This is the thumb's handle for a pair of tailor's shears: it carries one blade and stops the closing stroke. Measured from the pivot axis and the sliding plane with the shears shut, x to the hand, y to the thumb, the blade fills z = 0 to 3, with an 18 mm tang ending at x = 19 and 6 mm holes at (-10, 0) and (12, 1), countersunk to 7.4 mm at z = 0; a post with a knurl, 7.2 mm across before rolling, is pressed in from above, its 19 mm washer resting at z = 6.5. The other handle's block lies below the plane with its rear edge from (35, -3) to (19, 13.5), and its finger bar is straight at y = 26.5 from x = 71 to 110. A 20 mm thumb presses with 150 N at x = 94, hands are sweaty, only steel may rub in the sliding plane, and 120,000 are made yearly.

At 120,000 a year, a solid, curved grip with a blade seat suits zinc die casting, then buffing, copper plating and lacquer.

Four ribs in the pocket grip the tang, and two cast studs are staked into its countersinks, one round and one diamond-shaped to forgive hole spacing. Cast with their final 7 mm heads, they could neither leave the die nor pass the blade's 6 mm holes. The die casts them straight instead: 5.7 mm across above the root, with 1° of draft, and 3.2 mm (round) and 3.4 mm (diamond) tall from the pocket's floor, which is metal enough for staking to swell them in the holes and spread the heads. The block and the staked studs stay at least 0.2 mm clear of the sliding plane. The hole for the post's knurl is 7.1 mm across, 0.1 mm smaller than the knurl before rolling, and runs through 3.5 mm of zinc.

The shank's lower half is cut back to pass 1.2 mm behind the other block. That thins the neck, so a 5 mm blend joins it to the block. I estimate a 127 MPa peak there at 150 N, against a yield of about 220 MPa, to be tested.

The thumb hole is about 36 by 23 mm. A spur, 7 by 3 mm at its end and widening towards the ring, meets the finger bar at x = 92.5 to 99.5. That is in line with the thumb, so a squeeze on shut shears passes straight across.

CAD program (CadQuery, mm):

```python
"""Thumb handle."""

import math
from itertools import accumulate
import cadquery as cq

BLADE_T = 3
HALF_W = 13.5  # of the blade's root and of the blocks
FRONT_X = -14  # front of the blocks
TANG_W, TANG_END_X, TANG_R, TANG_ROOT_R = 18, 19, 8, 1.5
STUDS = [(-10, 0), (12, 1)]  # one is off the middle, so that a blade fits one way up only
STUD_CAST_D, STUD_DRAFT, STUD_ROOT = 5.7, 1, 0.4  # as cast, to pass the blade's 6 mm hole, and the root under the hole's chamfer
STUD_H, DIAMOND_H = 3.2, 3.4  # from the pocket's floor: metal enough to swell in the hole and spread in its countersink
SEAT_PLAY = 0.4  # of the pocket round the tang, and the radius in its corners
BLOCK_H, BLOCK_CORNER_R, BLOCK_EDGE_R = 6.5, 1, 0.5
FACE_Z = 0.6  # inner face of a block, and the parting of its die
FOOT_L, FOOT_W = 3, 2.5
RIDE = 0.2  # the steel stands so far above the feet and the staked studs
DRAFT = 3
THUMB_REAR = [(24, -HALF_W), (31, 6), (26, HALF_W)]
FINGER_REAR = [(28.5, -HALF_W), (35, -3), (19, HALF_W)]
SHANK_GAP = 1.2  # between the thumb shank and the finger block
THUMB_NECK_R = 5
STEP_R = 1
RIB_L, RIB_PITCH, RIB_BITE, RIB_LEAD = 6, 17, 0.04, 0.3
DIAMOND_RELIEF, DIAMOND_ANGLE = 0.6, 30
THUMB_GRIP = dict(
    root=(30, 11, 4.5),
    web=[(67, 62, 4), (55, 51, 4.5), (43.5, 38.5, 4.5), (33, 25, 4), (23, 12.5, 3), (22, 5.5, 1.5), (26.5, 1.5, 1.5), (33, 5.5, 3),
         (40.5, 15.5, 4), (49, 26.5, 4), (61, 35.5, 4), (75, 38.5, 4)],
    front=[(77, 59.5, 3.5), (75.5, 53, 4), (79.5, 46.5, 3.5)],
    ring=[(88, 37.5, 89, 44, 4.5, 0.6), (100, 36.5, 99.5, 44, 4.5, 0.6), (111.5, 39, 108, 46, 4.5, 0.55), (118, 45, 111.5, 50, 4, 0.5),
          (119, 54.5, 112, 55.5, 3.5, 0.5), (113.5, 64.5, 108.5, 61, 3, 0.5), (103, 72.5, 101, 66, 3, 0.5), (90.5, 74, 91.5, 67.5, 3, 0.5),
          (79, 70.5, 82.5, 65, 3.5, 0.5)])
BAR_Y = 26.5  # the straight side of the finger loop, on which the spur lands
UNDERSIDE = 4  # the grips are no deeper than this below the parting
WEB_T = 8.2  # the webs are solid, and so thick at most: under a high top they are shallower
LAND = 0.16  # share of the ring's width that is flat on top
SLOPE = 0.06  # share of the rounding that is a straight slope, for draft
SPUR = [(BAR_Y, 92.5, 99.5, 3), (30, 89.5, 101.5, 3.2), (34, 83.5, 105, 4), (37.5, 76, 109.5, 5.4), (41, 68, 113, 7.2)]
KNURL_HOLE_D = 7.1


def rounded_outline(corners, z):
    """A wire at height z from corners x, y, radius."""
    outline = cq.Face.makeFromWires(cq.Wire.makePolygon([cq.Vector(x, y, z) for x, y, _ in corners], close=True))
    for x, y, radius in sorted(corners, key=lambda c: c[2]):
        corner = min(outline.Vertices(), key=lambda v: (v.Center() - cq.Vector(x, y, z)).Length)
        outline = outline.fillet2D(radius, [corner])
    return outline.outerWire()


def run(points):
    """Distance of each point along the line through them, seen from above."""
    return [0, *accumulate(math.hypot(b.x - a.x, b.y - a.y) for a, b in zip(points, points[1:]))]


def heading(before, point, after):
    """Direction of the arc through three points, at the middle one."""
    a, b = point - before, after - point
    return a / a.Length**2 + b / b.Length**2


def loft_faces(contours):
    """The faces through a row of contours, without flat ends."""
    skin = cq.Solid.makeLoft([cq.Wire.assembleEdges(edges) for edges in contours])
    return [face for face in skin.Faces() if face.geomType() != "PLANE"]


def grip_skin(root, web, front, ring, side):
    """The faces of a grip above (side 1) or below (-1) its parting, lofted through contours from the parting to the crown."""
    height = lambda h, thickness=math.inf: h if side > 0 else -min(h, UNDERSIDE, thickness - h)
    outside, inside = [cq.Vector(*r[:2]) for r in ring], [cq.Vector(*r[2:4]) for r in ring]
    crown = [(a + b) / 2 + cq.Vector(0, 0, height(r[4])) for a, b, r in zip(outside, inside, ring)]
    # The web's top is the plane through the root and both ends of the crown
    base = cq.Vector(*root[:2], height(root[2], WEB_T))
    crown[0].z, crown[-1].z = height(ring[0][4], WEB_T), height(ring[-1][4], WEB_T)
    normal = (crown[0] - base).cross(crown[-1] - base)
    rise = lambda way: -(way.x * normal.x + way.y * normal.y) / normal.z

    def contour(rows, near, far, shares, hand, turn):
        """One closed line round the outside (hand 1) or the opening (-1), turn degrees up the rounding: the web's stretch, then the ring."""
        up = math.sin(math.radians(turn))
        inward = (1 - SLOPE) * (1 - math.cos(math.radians(turn))) + SLOPE * up
        lifted = lambda p, top: cq.Vector(p.x, p.y, (top.z + rise(p - top)) * up)
        line = [near[-1], *(cq.Vector(*r[:2]) for r in rows), near[0]]
        on_web = [lifted(p + cq.Vector(0, 0, hand).cross(b - a).normalized() * (r[2] * inward), base)
                  for a, p, b, r in zip(line, line[1:], line[2:], rows)]
        on_ring = [lifted(a + (b - a) * ((share - LAND / 2) * inward), top) for a, b, share, top in zip(near, far, shares, crown)]
        path = [*on_ring[-2:], *on_web, *on_ring[:2]]

        def way(points, on):
            return (lifted(points[1] + heading(*points) * on, base) - points[1]).normalized() * on

        ring_ways = [way(points, 1) * (run(on_ring[end])[1] / run(crown[end])[1])
                     for points, end in ((path[-3:], slice(2)), (path[:3], slice(-2, None)))]
        return [cq.Edge.makeSpline(path[1:-1], [way(path[:3], 1), way(path[-3:], -1)], parameters=run(line), scale=False),
                cq.Edge.makeSpline(on_ring, ring_ways, parameters=run(crown), scale=False)]

    turns = range(0, 91, 15)
    outer = [contour(web, outside, inside, [r[5] for r in ring], 1, turn) for turn in turns]
    inner = [contour(front, inside, outside, [1 - r[5] for r in ring], -1, turn) for turn in turns]
    (web_out, ring_out), (web_in, ring_in) = outer[-1], inner[-1]
    web_top = cq.Face.makeFromWires(cq.Wire.assembleEdges([
        web_out, cq.Edge.makeLine(web_out.endPoint(), web_in.endPoint()),
        web_in, cq.Edge.makeLine(web_in.startPoint(), web_out.startPoint())]))
    return [*loft_faces(outer), *loft_faces(inner), web_top, cq.Face.makeRuledSurface(ring_out, ring_in)]


def grip(rows):
    return cq.Solid.makeSolid(cq.Shell.makeShell(grip_skin(**rows, side=1) + grip_skin(**rows, side=-1)))


def stud(diamond):
    """A cast-on stud, from its root up: straight, as it leaves the die, before it is staked"""
    foot_d = STUD_CAST_D + 2 * STUD_ROOT
    root = cq.Sketch().circle(foot_d / 2)
    if diamond:
        for angle in (-DIAMOND_ANGLE, DIAMOND_ANGLE):
            root = root.rect(foot_d - 2 * DIAMOND_RELIEF, 2 * foot_d, angle=angle, mode="i")
    return (
        cq.Workplane("XY")
        .placeSketch(root)
        .extrude(STUD_ROOT, taper=45)
        .faces(">Z").wires().toPending()
        .extrude((DIAMOND_H if diamond else STUD_H) - STUD_ROOT, taper=STUD_DRAFT)
    )


def block(rear):
    """A block with the seat of its blade, above the sliding plane."""
    seat_y = TANG_W / 2 + SEAT_PLAY
    outline = rounded_outline([(*p, BLOCK_CORNER_R) for p in [(FRONT_X, HALF_W), (FRONT_X, -HALF_W), *rear]], FACE_Z)
    body = (
        cq.Workplane("XY", origin=(0, 0, FACE_Z))
        .add(outline).toPending()
        .extrude(BLOCK_H - FACE_Z, taper=DRAFT)
        .faces(">Z").edges().fillet(BLOCK_EDGE_R)
    )
    # Feet at the front corners
    foot_y = HALF_W - FOOT_W / 2
    feet = (
        cq.Workplane("XY", origin=(FRONT_X + FOOT_L / 2, 0, FACE_Z))
        .pushPoints([(0, -foot_y), (0, foot_y)])
        .placeSketch(cq.Sketch().rect(FOOT_L, FOOT_W).vertices().fillet(BLOCK_CORNER_R).reset())
        .extrude(RIDE - FACE_Z, taper=DRAFT)
    )
    body = body.union(feet)
    # Pocket for the tang, open to the front
    wall = [(TANG_END_X + SEAT_PLAY, seat_y, TANG_R), (FRONT_X + TANG_ROOT_R, seat_y, TANG_ROOT_R), (FRONT_X - 2 * TANG_ROOT_R, seat_y + 2 * TANG_ROOT_R, 1)]
    floor = rounded_outline([*wall, *((x, -y, r) for x, y, r in reversed(wall))], BLADE_T)
    mouth = floor.offset2D(BLOCK_H * math.tan(math.radians(DRAFT)))[0].translate(cq.Vector(0, 0, -BLOCK_H))
    pocket = cq.Workplane(obj=cq.Solid.makeLoft([floor, mouth])).faces(">Z").edges().fillet(SEAT_PLAY)
    body = body.cut(pocket)
    # Ribs, with a lead-in for the tang
    ribs = (
        cq.Workplane("XY", origin=(0, 0, BLADE_T))
        .rarray(RIB_PITCH, TANG_W + 2 * (BLOCK_CORNER_R - RIB_BITE), 2, 2)
        .placeSketch(cq.Sketch().rect(RIB_L, 2 * BLOCK_CORNER_R).vertices().fillet(SEAT_PLAY).reset())
        .extrude(FACE_Z - BLADE_T)
        .faces("<Z").edges().chamfer(RIB_LEAD)
    )
    body = body.union(ribs)
    for place, diamond in zip(STUDS, (False, True)):
        body = body.union(stud(diamond).rotate((0, 0, 0), (1, 0, 0), 180).translate((*place, BLADE_T)))
    return body


handle = cq.Workplane(obj=grip(THUMB_GRIP).translate(cq.Vector(0, 0, FACE_Z))).union(block(THUMB_REAR))
# Neck, where the shank's top and sides meet the rear of the block
handle = (
    handle.edges(cq.selectors.BoxSelector((21, 0, 0), (34, 16, 5.7), boundingbox=True))
    .filter(lambda e: e.Center().z > FACE_Z + RIDE)
    .fillet(THUMB_NECK_R)
)

# The shank's lower half stops short of the finger block
a, b = (cq.Vector(*p, FACE_Z) for p in FINGER_REAR[1:])
middle = (a + b) / 2
room = (
    cq.Workplane(cq.Plane(origin=middle, xDir=cq.Vector(0, 0, 1).cross(a - b), normal=a - b))
    .polyline([
        (SHANK_GAP - HALF_W / 2, 0),
        (SHANK_GAP, 0),
        (SHANK_GAP + BLOCK_H * math.tan(math.radians(DRAFT)), -BLOCK_H),
        (SHANK_GAP - HALF_W / 2, -BLOCK_H),
    ])
    .close()
    .extrude(1.5 * HALF_W, both=True)
    .edges(cq.selectors.NearestToPointSelector((middle + cq.Vector(SHANK_GAP, SHANK_GAP, 0)).toTuple()))
    .fillet(STEP_R)
)
handle = handle.cut(room)

# Stop spur
sections = [
    cq.Workplane("XZ", origin=((x0 + x1) / 2, y, FACE_Z)).slot2D(x1 - x0, thickness).val()
    for y, x0, x1, thickness in SPUR
]
handle = handle.union(cq.Workplane(obj=cq.Solid.makeLoft(sections)))

# Seat of the post's knurl
handle = handle.cut(cq.Workplane("XY").circle(KNURL_HOLE_D / 2).extrude(2 * BLOCK_H))

result = handle
```
